- Curls one finger mechanism of a hand exoskeleton when its drive is slack. The wearer does the real closing.
- Torque: at least 15 N mm at the closed stop, and no more than 100 N mm at the open stop, 50° further on.
- Sits on a 4.94 mm sleeve, between two plates 7.1 mm apart that turn on it.
- One end bears on a fixed floor, 6.3 mm below the sleeve's axis and behind it.
- The other end turns one 3 mm plate by a 1.8 mm hole, 13 mm from the axis.
- A link's hub, 9 mm across, is centred 10 mm above the axis. At the closed stop the link's waist comes within 4.9 mm of the axis.
- 20 a year.

A torsion spring on the pivot sleeve needs no room of its own. Five turns of 0.9 mm wire on a 7 mm mean diameter are 6.2 mm long, which fits the 7.1 mm gap. The coil's outside radius of 3.95 mm leaves 1.5 mm to the link's hub, and still 0.9 mm when the coil shifts on its sleeve. The link's waist comes closer at the closed stop: it leaves about 1 mm, or some 0.4 mm when the coil shifts.

Its rate is 206,000 × 0.9⁴ / (10.8 × 7 × 5.1) = 350 N mm a turn, about 1 N mm a degree. It is wound to stand 28° further shut than the closed stop. The model shows it as fitted, 32° open of that stop, so it must be wound with its moving leg 60° further shut than drawn. Play on the sleeve and in the hole takes some 9°, so it gives about 19 N mm shut and 67 N mm open. The stress is then 32 × 67 / (π × 0.9³) = 940 MPa, and somewhat more inside the coil, which spring wire bears.

The fixed leg simply rests on the floor. The other leg ends in a hook that enters the plate by 2.7 mm when the coil is centred, just short of the far side.

The model, in CadQuery:

```python
"""Return spring as fitted, 32 degrees open of the closed stop. Free, its moving leg stands at -15 degrees, not 45.

Z runs along the sleeve's axis from the coil's middle, X forward and Y up.
"""

from math import cos, radians, sin
import cadquery as cq

WIRE_D, COIL_D, COIL_PITCH, COIL_TURNS = 0.9, 7, 1.05, 5
FIXED_LEG_ANGLE, MOVING_LEG_ANGLE, MOVING_LEG = 15, 45, 11
HOOK_R = 1.5
HOOK_L = 2.1
SHEET_T = 1.2
FLOOR_Z = -7.5


def polar(r, angle):
    return cq.Vector(r * cos(radians(angle)), r * sin(radians(angle)), 0)


COIL_SWEEP = 360 * COIL_TURNS + MOVING_LEG_ANGLE - FIXED_LEG_ANGLE
COIL_L = COIL_PITCH * COIL_SWEEP / 360
FIXED_LEG = (-FLOOR_Z - SHEET_T - WIRE_D / 2 - COIL_D / 2 * cos(radians(FIXED_LEG_ANGLE))) / sin(radians(FIXED_LEG_ANGLE))
COIL_START = polar(COIL_D / 2, FIXED_LEG_ANGLE - 90) + cq.Vector(0, 0, -COIL_L / 2)
COIL_END = polar(COIL_D / 2, MOVING_LEG_ANGLE - 90) + cq.Vector(0, 0, COIL_L / 2)
SPRING_FOOT = COIL_START - polar(FIXED_LEG, FIXED_LEG_ANGLE)
SPRING_HOOK = COIL_END + polar(MOVING_LEG + HOOK_R, MOVING_LEG_ANGLE)

leg = polar(1, MOVING_LEG_ANGLE)
leg_end = COIL_END + leg * MOVING_LEG
knee = SPRING_HOOK + cq.Vector(0, 0, HOOK_R)
coil = cq.Wire.makeHelix(COIL_PITCH, COIL_L, COIL_D / 2, center=cq.Vector(0, 0, -COIL_L / 2)).rotate(
    cq.Vector(0, 0, 0), cq.Vector(0, 0, 1), FIXED_LEG_ANGLE - 90
)
wire = cq.Wire.assembleEdges(
    [
        cq.Edge.makeLine(SPRING_FOOT, COIL_START),
        *coil.Edges(),
        cq.Edge.makeLine(COIL_END, leg_end),
        cq.Edge.makeTangentArc(leg_end, leg, knee),
        cq.Edge.makeLine(knee, knee + cq.Vector(0, 0, HOOK_L)),
    ]
)
spring = (
    cq.Workplane(cq.Plane(SPRING_FOOT, xDir=(0, 0, 1), normal=polar(1, FIXED_LEG_ANGLE)))
    .circle(WIRE_D / 2)
    .sweep(wire, transition="transformed")
)

result = spring
```
